A spraying drone's tank hangs between its legs on four of these, 12,000 a year. The datum is on the leg's axis, level with the tank's ledge, with x outboard. The leg is an 18 mm tube leaning 20 degrees, its top inboard, with a 3.2 mm fore-and-aft cross hole 8 mm down its axis. The ledge has two upward-facing M4 inserts, 8 mm across, at x = -30.3 mm, y = ±14 mm, which may stray by 0.8 mm; their button-head screws have 9 mm washers. It lies in a niche 46 mm wide, whose back wall is at x = -40 mm. In a 7 g landing the tank pulls down with 410 N, and the leg pulls outward with 480 N. Chemicals and hose water reach the joint.

The bracket is a sleeve on the leg with a tab over the ledge, moulded in PA6-GF30. An M3 cross bolt sets its height and carries the tank. A slit clamp above it takes out the play, which the tank's weight would otherwise wear larger.

The tab is 40 mm wide and 4 mm thick. The screws pull 16 mm inboard of the sleeve: 410 N x 16 mm = 6.6 N m. A flat tab would see nearly 80 MPa there, close to what moist nylon bears, so an upright rib ties it to the sleeve.

Its screw holes are 5.6 mm, which takes up the inserts' 0.8 mm. The sleeve is 43 mm long with a 3.4 mm wall. The mould parts through the leg's axis, and the tab's holes, askew to its slides, are drilled in a jig.

The part in CadQuery (millimetres):

```python
"""Tank bracket. The origin lies on the leg's axis, level with the tank's ledge. The cross bolt places it and carries the tank; the clamp takes out the play."""

import math
import cadquery as cq

LEAST_DRAFT = 0.6
M3_CLEAR = 3.4
LEG_BORE = 18.15
FITTING_D = 25.0
SKID_X = 290.0
SKID_Z = 15.0
SPLAY = 20.0
TEE_PAD = 12.6
LUG_R, LUG_D, LUG_Y, SLIT = 14.5, 8.0, 7.0, 1.6
LEDGE_Z, BRACKET_UP, BRACKET_DOWN, BRACKET_CLAMP, BRACKET_PIN = 300.0, 26.0, 17.0, 15.0, -8.0
BRACKET_AT = (LEDGE_Z - SKID_Z) / math.cos(math.radians(SPLAY))
BRACKET_X = SKID_X - BRACKET_AT * math.sin(math.radians(SPLAY))
TAB_W, TAB_T, TAB_TIP, TANK_SCREW_X, TANK_SCREW_Y = 40.0, 4.0, 149.0, 156.0, 14.0
TAB_HOLE = 5.6  # takes up the 0.8 mm by which the tank's inserts stray, and still lies on their faces


def lean(depth, angle=LEAST_DRAFT):
    return abs(depth) * math.tan(math.radians(angle))


def along_leg(upright):
    """Tilts a body drawn around the Z axis onto the leg's axis."""
    return upright.rotate((0, 0, 0), (0, 1, 0), -SPLAY)


def bracket_tab():
    """One half of the tab, up to the middle plane. The tab's tip is parallel to the leg."""
    tip, high = TAB_TIP - BRACKET_X, TAB_T + lean(TANK_SCREW_Y)
    plan = [(tip - 4, -TAB_W / 2), (tip + 16, -TAB_W / 2), (-4, -10), (-4, 10), (tip + 16, TAB_W / 2), (tip - 4, TAB_W / 2)]
    section = [(tip + lean(1, SPLAY), -1), (0, -1), (0, high), (tip - lean(high, SPLAY), high)]
    outline = cq.Workplane("XY").polyline(plan).close().extrude(2 * TAB_T)
    return cq.Workplane("XZ").polyline(section).close().extrude(TAB_W, taper=LEAST_DRAFT).intersect(outline)


def clamp_lug():
    """One half of the slit clamp's lug."""
    return cq.Workplane("XZ", origin=(LUG_R, 0, BRACKET_CLAMP)).circle((LUG_D + 0.4) / 2).extrude(LUG_Y, taper=2)


def bolt_pad():
    """The seat for head or nut of the bolt through the leg."""
    return cq.Workplane("XZ", origin=(0, -9, BRACKET_PIN)).circle(4).extrude(TEE_PAD - 9, taper=3)


def leg_bore(size=0.5):
    """The leg's bore with the chamfers at its mouths."""
    r = LEG_BORE / 2
    profile = [
        (0, -BRACKET_DOWN),
        (r + size, -BRACKET_DOWN),
        (r, -BRACKET_DOWN + size),
        (r, BRACKET_UP - size),
        (r + size, BRACKET_UP),
        (0, BRACKET_UP),
    ]
    return cq.Workplane("XZ").polyline(profile).close().revolve(360, (0, 0, 0), (0, 1, 0))


def clamp_slit():
    """The slit through the clamp, widest at the top."""
    start, end = BRACKET_UP + 1, -BRACKET_DOWN - 1
    wide = SLIT + 2 * lean(end - start)
    profile = [(-SLIT / 2, end), (SLIT / 2, end), (wide / 2, start), (-wide / 2, start)]
    return cq.Workplane("YZ").polyline(profile).close().extrude(22)


tip = TAB_TIP - BRACKET_X
rib = cq.Workplane("XZ").polyline([(tip + 1, 2), (-10, 2), (-17, 20)]).close().extrude(1.6, taper=LEAST_DRAFT)
half = bracket_tab().union(rib).union(along_leg(clamp_lug())).union(along_leg(bolt_pad()))
sleeve = cq.Workplane("XY", origin=(0, 0, -BRACKET_DOWN)).circle(FITTING_D / 2).extrude(BRACKET_DOWN + BRACKET_UP)

# the clamp's screw and the cross bolt
bolt_holes = (
    cq.Workplane("XZ", origin=(0, TEE_PAD, 0))
    .pushPoints([(LUG_R, BRACKET_CLAMP), (0, BRACKET_PIN)])
    .circle(M3_CLEAR / 2)
    .extrude(2 * TEE_PAD)
)
tank_holes = (
    cq.Workplane("XY")
    .pushPoints([(TANK_SCREW_X - BRACKET_X, TANK_SCREW_Y), (TANK_SCREW_X - BRACKET_X, -TANK_SCREW_Y)])
    .circle(TAB_HOLE / 2)
    .extrude(TAB_T + 0.5)
)

bracket = (
    along_leg(sleeve)
    .union(half)
    .union(half.mirror("XZ"))
    .cut(along_leg(leg_bore()))
    .cut(along_leg(clamp_slit()))
    .cut(along_leg(bolt_holes))
    .cut(tank_holes)
)

result = bracket
```
